A robot's column must turn slightly more than a full circle. A dog on the column therefore pushes a loose stop along a straight slot in the base until it meets a steel tube. Design that stop. Radii are from the column's axis to the slot's middle, heights from the base's foot.

- Slot: floor at 235 mm, only outward of radius 325; cover above at 295. It is open inward; a ring turns at radius 243. Behind, keep within 365.
- The cover has a groove along the slot, from radius 269.85 to 320.15, 12 mm deep and 344 long, with 8.5 mm corner radii.
- The dog pushes at radius 312, or 300 by the end of an overrun, at heights of 238 to 284.
- The tube, 40 mm across, is centred at radius 333, height 261. There are 30 mm between dog and tube at the limit.
- Travel: 71 mm either way, and 48 more in an overrun.
- Load: 30 kN from the drive, 110 kN in an overrun.
- Greased; dusty hall. 1,500 a year.

Dog and tube don't push in line. In an overrun, 110 kN on an offset of up to 33 mm gives 3.6 kN m, which tries to turn the stop in its slot. A plain block 30 mm long would jam. So the stop has a runner on top, 100 mm long and 50 wide, that slides in the cover's groove with 0.15 mm of play each side and keeps it square.

The block below is 30 mm along the slot, as the limit demands, and about 60 high. It reaches from radius 270 to 355, so that it backs nearly the whole end of the tube; only the outermost 6.5 mm lie over its rounded corner. The same 3.6 kN m twists the joint of 50 x 30 mm between block and runner: 3.63 x 10⁶ / (0.236 x 50 x 30²) = 342 MPa in shear. That is too much for mild steel, so it is milled from tempered 42CrMo4 bar and blackened.

Corners of 8.5 mm match the groove's ends. Behind the runner the block's top is 0.3 mm below the cover, and the runner has the same gap above it. The floor bears only the block's outer 30 mm, and its weight lies further in, so it leans inward until its back meets the cover. Its front then hangs about 0.6 mm lower, where it touches nothing.

The model, in CadQuery:

```python
"""Trailing stop. The dog pushes it along its greased slot, so that the column turns a little more than once. Its runner keeps it square.
Z is the column's axis, with 0 at the base's foot; radii run along -X, and the slot along Y"""

import cadquery as cq

SLIP = 0.05
TOWER_X = -365
TOWER_TOP = 295
CRUSH_TUBE = (40, 2.5, 70)
STOP_FLOOR, STOP_TRAVEL, STOP_PLAY = 235, 71, 0.3
STOP_BLOCK, STOP_RUNNER = (-355, -270, 30), (-320, -270, 100)  # x from and to, and length along the slot
RAIL_DEPTH, RAIL_CORNER = 12, 8.5  # the runner's groove in the cover
SLOT_HALF = STOP_TRAVEL + STOP_BLOCK[2] / 2 + CRUSH_TUBE[2]


def slab(back, front, length, start, end):
    return (
        cq.Workplane("XY", origin=(back, 0, start))
        .box(front - back, length, end - start, centered=(False, True, False))
    )


RUNNER_Z = (TOWER_TOP + 2 * STOP_PLAY, TOWER_TOP + RAIL_DEPTH - STOP_PLAY)

block = slab(*STOP_BLOCK, STOP_FLOOR + SLIP, RUNNER_Z[0]).edges("|Z").fillet(RAIL_CORNER)
runner = slab(*STOP_RUNNER, *RUNNER_Z).edges("|Z").fillet(RAIL_CORNER)

stop = (
    block
    .cut(slab(TOWER_X, STOP_RUNNER[0], 2 * SLOT_HALF, TOWER_TOP - STOP_PLAY, RUNNER_Z[0]))
    .union(runner)
)

result = stop
```
